- This is the removable lid over a spraying drone's front electronics room. It must keep out spray and hose water, stand years of sun, and let radio through.
- Datum: the body's centre on its floor; the nose points to -y.
- Body rim, right half: (0, -397), (113, -363), (151, -286), (168, -250), (177, -214), (177, -160), (163, -131). It lies 102 high and climbs at 24° ahead of y -250. Its back run, also 102 high, passes (0, -206), (100, -190) and (164, -133).
- A sponge gasket, 4 x 4 mm, is stuck on that rim.
- M3 threads stand at (±74, -360), 154 high, and (±155, -163), 105 high.
- Behind it a tank lifts straight up. The tank's front passes (0, -203), (98, -187) and (163, -129). It can shift 1.8 mm forward in its seat.
- Inside, an aerial reaches 185 high at (-93, -262). Above, a filler cap overhangs at 264.
- 2,000 a year. Crews take it off for repairs.

Sun and radio rule out painted metal and carbon, so I take ASA, coloured right through. Thermoforming would need cheaper tools, but the rim would have to be trimmed and the screw seats added. At 2,000 a year I mould it with both in place.

The wall is 2.2 mm. Flat facets rise from the rim to a crown 236 high, over the aerial and under the filler cap, and the edges between them are rounded by 3 mm; those of the back wall stay sharp. The back wall follows the tank's front 3 to 5 mm away, so the tank lifts out past it.

The rim sits 2.8 mm above the body's, which squeezes the 4 mm sponge by 30 %, and by 36 % on the nose's slope, where 2.8 mm upright is 2.56 mm square to the rim. Four sunk cups carry the screws down to the threads. Each is 7.8 mm wide, room for a 7 mm sealing washer, with a 4 mm hole.

A small tab on the back wall takes the moulding gate, so its scar stays off the gasket. It reaches only 0.5 mm behind y -206. With a reach of 2.2 mm it would end at y -203.8, only 0.8 mm from the tank, which can shift 1.8 mm forward and would rub on it. At 0.5 mm it leaves 2.5 mm to the tank, and 0.7 mm when the tank has shifted. The gasket's edge lies at y -206.6 in the middle, so the scar stays 1.1 mm clear of it there, and 0.5 mm at the tab's corners.

CAD program (build123d, mm):

```python
"""Front canopy."""

import math
from itertools import combinations
from build123d import *

DRAFT = 0.6  # deep moulded walls
CAST_DRAFT = 1.5  # screw cups and gate tab
DECK, FRONT_RIM, REAR_RIM = 70, 102, 160
RIM_KINK, RIM_SLOPE = -250, 24  # ahead of the kink the rim climbs to the nose
NOSE_PLAN = [(0, -397), (113, -363), (151, -286), (168, RIM_KINK), (177.1, -214), (177.1, -160), (163.1, -131)]
TAIL_FRONT = 64.5
TANK_ARC = [(0, -206), (100, -190), (170, -127.5)]  # the front canopy's back wall
CANOPY_WALL, CANOPY_EDGE = 2.2, 3
GASKET_GAP = 2.8
FRONT_CROWN = [(0, -230, 236), (97, -207, 217), (0, -200, 236), (97, -180, 217)]
FRONT_SCREWS, REAR_SCREWS = [(74, -360, 154), (155, -163, 105)], [(70, 346, 163)]
SEALING_WASHERS = {3: (7, 3.2, 0.5), 4: (9, 4.3, 0.8), 5: (10, 5.3, 1)}  # nylon, on each screw that pierces a dry room
GATE_TAB = (8, 0.5)  # width, and reach behind TANK_ARC; it keeps the gate's scar off the gasket, and clear of the tank when that shifts forward


def lean(length, degrees=DRAFT):
    return abs(length) * math.tan(math.radians(degrees))


def rod(a, b, d, d_end=None):
    """A cylinder or cone from a to b."""
    way = Vector(b) - Vector(a)
    plane = Plane(Vector(a), z_dir=way)
    return Solid.make_cylinder(d / 2, way.length, plane) if d_end in (None, d) else Solid.make_cone(d / 2, d_end / 2, way.length, plane)


def peg(a, b, d, degrees=DRAFT):
    """A drafted boss or core pin, d across at a."""
    return rod(a, b, d, d - 2 * lean((Vector(b) - Vector(a)).length, degrees))


def brick(x0, x1, y0, y1, z0, z1):
    return Solid.make_box(abs(x1 - x0), abs(y1 - y0), abs(z1 - z0), Plane((min(x0, x1), min(y0, y1), min(z0, z1))))


def outline(points, radius=0):
    """A flat sketch through the points, facing +Z, with rounded corners."""
    turn = sum(a[0] * b[1] - a[1] * b[0] for a, b in zip(points, points[1:] + points[:1]))
    face = Face(Wire.make_polygon(points if turn > 0 else points[::-1]))
    return face.fillet_2d(radius, face.vertices()) if radius else face


def oblong(x0, x1, y0, y1, radius=0):
    return outline([(x0, y0), (x1, y0), (x1, y1), (x0, y1)], radius)


def both(half):
    """The right half of a plan, completed by its mirror image."""
    return half + [(-p[0], *p[1:]) for p in half[::-1] if p[0]]


def prism(sketch, start, end, draft=0, plane=Plane.XY):
    """The sketch extruded from one level of the plane to another; draft narrows it on the way, or widens it if negative."""
    if draft < 0:
        sketch = Face(sketch.outer_wire().offset_2d(lean(end - start, -draft), kind=Kind.INTERSECTION))
        start, end, draft = end, start, -draft
    face, way = plane.offset(start).location * sketch, plane.z_dir * (end - start)
    if not draft:
        return Solid.extrude(face, way)
    return Solid.extrude_taper(face if face.normal_at().dot(way) > 0 else -face, way, draft)


def hull(half):
    """The facets of the convex body round the points and their mirror images."""
    points, found = both(half), {}
    for a, b, c in combinations(points, 3):
        u, v = [q - p for p, q in zip(a, b)], [q - p for p, q in zip(a, c)]
        n = (u[1] * v[2] - u[2] * v[1], u[2] * v[0] - u[0] * v[2], u[0] * v[1] - u[1] * v[0])
        if (size := math.hypot(*n)) > 1:
            heights = [sum(k * (q - p) for k, p, q in zip(n, a, point)) / size for point in points]
            if max(heights) < 1e-4 or min(heights) > -1e-4:
                n = Vector(n) / (size if max(heights) < 1e-4 else -size)
                found[tuple(round(k, 3) + 0.0 for k in n)] = (n, n.dot(Vector(a)))
    return list(found.values())


def faceted(facets, inset=0, radius=0, z=(-300, 400)):
    """The solid inside the facets, set in by a wall's thickness, with rounded edges."""
    solid = brick(-400, 400, -500, 500, *z)
    for n, distance in facets:
        solid = solid.split(Plane(n * (distance - inset - radius), z_dir=n), Keep.BOTTOM)
    return solid.offset_3d(None, radius) if radius else solid


def rim_height(y):
    return FRONT_RIM + lean(min(y - RIM_KINK, 0), RIM_SLOPE)


NOSE_RIM = [(x, y, rim_height(y)) for x, y in NOSE_PLAN]


def above_rim(lift=0):
    """All that lies over the rims and the deck."""
    side = [(-460, rim_height(-460)), (RIM_KINK, FRONT_RIM), (-120, FRONT_RIM), (-119, DECK), (TAIL_FRONT, DECK), (TAIL_FRONT + 1, REAR_RIM), (460, REAR_RIM), (460, 300), (-460, 300)]
    return prism(outline([(y, z + lift) for y, z in side]), -300, 300, plane=Plane.YZ)


def tank_relief(grow=0, draft=-DRAFT, z=(DECK, 260)):
    """The room that the tank's head takes behind the front canopy."""
    plan = outline(both(TANK_ARC + [(230, -74), (230, 0)]))
    return prism(Face(plan.outer_wire().offset_2d(grow, kind=Kind.INTERSECTION)) if grow else plan, *z, draft)


def canopy_screws(half=FRONT_SCREWS + REAR_SCREWS):
    return [(s * x, y, z) for x, y, z in half for s in (1, -1)]


def roof(points, inset, z):
    """The faceted top of a canopy, running on below its rim."""
    facets = [(n, d) for n, d in hull(points) if n.Z > 0.005]
    return faceted(facets, inset, 0 if inset else CANOPY_EDGE, z=(z, 300))


def lifted(points):
    return [(x, y, z + GASKET_GAP) for x, y, z in points]


def front_dome(inset=0):
    dome = roof(lifted(NOSE_RIM) + FRONT_CROWN, inset, FRONT_RIM - 12)
    return dome.cut(tank_relief(inset + 0.3, -DRAFT, (FRONT_RIM - 20, 260)))


def cup_bore(size):
    return SEALING_WASHERS[size][0] + 0.8


def screw_cups(seats, size, within):
    """Sunk seats for screws: the cups inside a canopy, and the holes in them."""
    cups = [peg((x, y, z), (x, y, z + 45), cup_bore(size) + 2 * CANOPY_WALL, -CAST_DRAFT) for x, y, z in seats]
    holes = [hole for x, y, z in seats for hole in (peg((x, y, z + CANOPY_WALL), (x, y, z + 60), cup_bore(size), -CAST_DRAFT), rod((x, y, z - 1), (x, y, z + 3), size + 1))]
    return [cup & within for cup in cups], holes


with BuildPart() as canopy:
    add(front_dome())
    add(front_dome(CANOPY_WALL), mode=Mode.SUBTRACT)
    add(above_rim(GASKET_GAP), mode=Mode.INTERSECT)
    rim, back = FRONT_RIM + GASKET_GAP, TANK_ARC[0][1]
    add(prism(oblong(-GATE_TAB[0] / 2, GATE_TAB[0] / 2, back - 1.2, back + GATE_TAB[1]), rim, rim + CANOPY_WALL, CAST_DRAFT))
    cups, holes = screw_cups(canopy_screws(FRONT_SCREWS), 3, front_dome(CANOPY_WALL / 2))
    add(cups)
    add(holes, mode=Mode.SUBTRACT)

result = canopy.part
```
